A metronome's bell is set with a sliding bar that has five places. This part must hold the bar in each and let it click to the next.

- Datum: the outer face of the right frame plate, and the bar's front edge. The bar slides square to the plate.
- The bar is 1.5 mm thick. Its front edge has five V notches 2.5 mm apart, with flanks at 40° to the edge and bottoms rounded to 1.5 mm.
- In the middle setting, the middle notch is 18.8 mm out from the plate.
- The plate has two 2.05 mm holes level with the bar, 8.5 and 14 mm in front of its edge.
- The case wall is 21.5 mm from the plate.
- Shifting must take no more than 5 N by hand, and hammer blows must not move the bar.
- 100,000 a year.

A single leaf of 0.3 mm hard stainless 301, 6 mm wide, is foot, spring and nose in one stamping. The foot is riveted flat to the plate through the two holes. The leaf then turns 90° and runs out beside the bar as an arm about 17 mm long to the nose.

The nose is bent round with an outside radius of 1.5 mm, so it beds in the notch's rounded bottom, 0.6 mm below the bar's edge. Its flanks follow the 40° of the notches, and either direction feels alike.

The right-angle bend is formed about 9° short of square, so the arm leans toward the bar and presses the nose home with no play. I estimate some 2.5 N at the crest between notches. The arm then sees 2.5 × 17.3/0.09 = 480 MPa, which hard strip stands, and the hand needs about 3 N. The forces are to be tested.

CAD program (CadQuery, mm):

```python
"""Detent. A leaf whose round nose clicks into the notches of the bar (SELECTOR); its foot lies on the right plate.
z = 0 is the plate's outer face, and the bar's front edge is at x = 15.5.
Drawn sprung in place, with the right-angle bend square; it is formed about 9 degrees short of that."""

from math import cos, radians, sin
import cadquery as cq

PLATE_X = 22.5
SHEET = 1.2
SELECTOR = (18, 62)
STRIP_W = 5
DETENT_X = 42.5
DETENT_T = 0.3
DETENT_RIVETS = (1.5, 7)
PLATE_OUT = PLATE_X + SHEET


def polar(centre, r, angle):
    return (centre[0] + r * cos(radians(angle)), centre[1] + r * sin(radians(angle)))


DETENT_R = 1.2
DETENT_SLOPE = 40
NOTCH = 0.6
NOSE_Y = SELECTOR[0] - STRIP_W / 2 + NOTCH - DETENT_R - DETENT_T

t, r, a = DETENT_T, DETENT_R, radians(DETENT_SLOPE)
foot = NOSE_Y + r * cos(a) - 1.5 * sin(a) - (r + t) * (1 - cos(a)) + r + t
arm = DETENT_X - PLATE_OUT - (r + t) - (2 * r + t) * sin(a) - 1.5 * cos(a)

# centres of the three bends, in the XZ plane
heel = (foot - 2 * r - t, r + t)
knee = (foot, r + t + arm)
nose = (NOSE_Y, DETENT_X - PLATE_OUT)
back = DETENT_RIVETS[0] - 3

leaf = (
    cq.Workplane("XZ")
    # underside, from the foot to the tip
    .moveTo(back, 0)
    .lineTo(*polar(heel, r + t, -90))
    .threePointArc(polar(heel, r + t, -45), polar(heel, r + t, 0))
    .lineTo(*polar(knee, r, 180))
    .threePointArc(polar(knee, r, 180 - DETENT_SLOPE / 2), polar(knee, r, 180 - DETENT_SLOPE))
    .lineTo(*polar(nose, r + t, -DETENT_SLOPE))
    .threePointArc(polar(nose, r + t, 0), polar(nose, r + t, DETENT_SLOPE))
    .lineTo(*polar(polar(nose, r + t, DETENT_SLOPE), 1, 90 + DETENT_SLOPE))
    # upper side, back to the foot
    .lineTo(*polar(polar(nose, r, DETENT_SLOPE), 1, 90 + DETENT_SLOPE))
    .lineTo(*polar(nose, r, DETENT_SLOPE))
    .threePointArc(polar(nose, r, 0), polar(nose, r, -DETENT_SLOPE))
    .lineTo(*polar(knee, r + t, 180 - DETENT_SLOPE))
    .threePointArc(polar(knee, r + t, 180 - DETENT_SLOPE / 2), polar(knee, r + t, 180))
    .lineTo(*polar(heel, r, 0))
    .threePointArc(polar(heel, r, -45), polar(heel, r, -90))
    .lineTo(back, t)
    .close()
    .extrude(3, both=True)
    .edges("|Z and <X")
    .fillet(1)
)

rivet_holes = cq.Workplane("XY").pushPoints([(y, 0) for y in DETENT_RIVETS]).circle(1.02).extrude(t)

result = leaf.cut(rivet_holes)
```
